The single secondary turn of a coaxial transformer is a can, and this part closes its front, carrying 1.5 kA at 40 to 70 kHz from the sleeve round it to the output block on its front face. Taking the can's axis as datum, the sleeve offers a seat 80.6 mm in diameter and 4.76 mm deep; an insulating bush of 19 mm passes on the axis, an 8 mm water tube at 35.4 mm to the right, and a 4 mm dowel from the block at 10 mm right and 22 mm up. Its joints are silver brazed, resin is later poured in from behind, and the shop builds 150 cans a year.

A flat copper disc does the whole job. It is milled in one set-up, so the rim and the three holes share one centre and the block, tube and sleeve line up when brazed.

The thickness is 4.76 mm, stock 3/16 inch plate, and it fills the sleeve's seat. At 40 kHz the current uses only about 0.33 mm below the surface; the rest spreads heat towards the water-cooled block and gives the sleeve a long brazed joint.

The disc is 80.5 mm across. It and the tube and dowel holes, 8.1 and 4.1 mm, have 0.1 mm play, which draws the braze in. The bush gets a 19.1 mm hole. The water tube's hole leaves only 0.8 mm of copper at the rim, so it is cut before brazing, and the sleeve then backs that thin edge.

The part in CadQuery (millimetres):

```python
"""Front plate."""

import cadquery as cq

PORT_Y = 10
FRONT_T = 4.76
SLEEVE_SEAT_D = 80.6
FIT = 0.1
RETURN_D = 8
RETURN_Y = 35.4
BUSH_D = 19
DOWEL = (PORT_Y, 22)
DOWEL_D = 4

plate = (
    cq.Workplane("XY")
    .circle((SLEEVE_SEAT_D - FIT) / 2)
    .circle((BUSH_D + FIT) / 2)
    .moveTo(RETURN_Y, 0)
    .circle((RETURN_D + FIT) / 2)
    .moveTo(*DOWEL)
    .circle((DOWEL_D + FIT) / 2)
    .extrude(FRONT_T)
)

result = plate
```
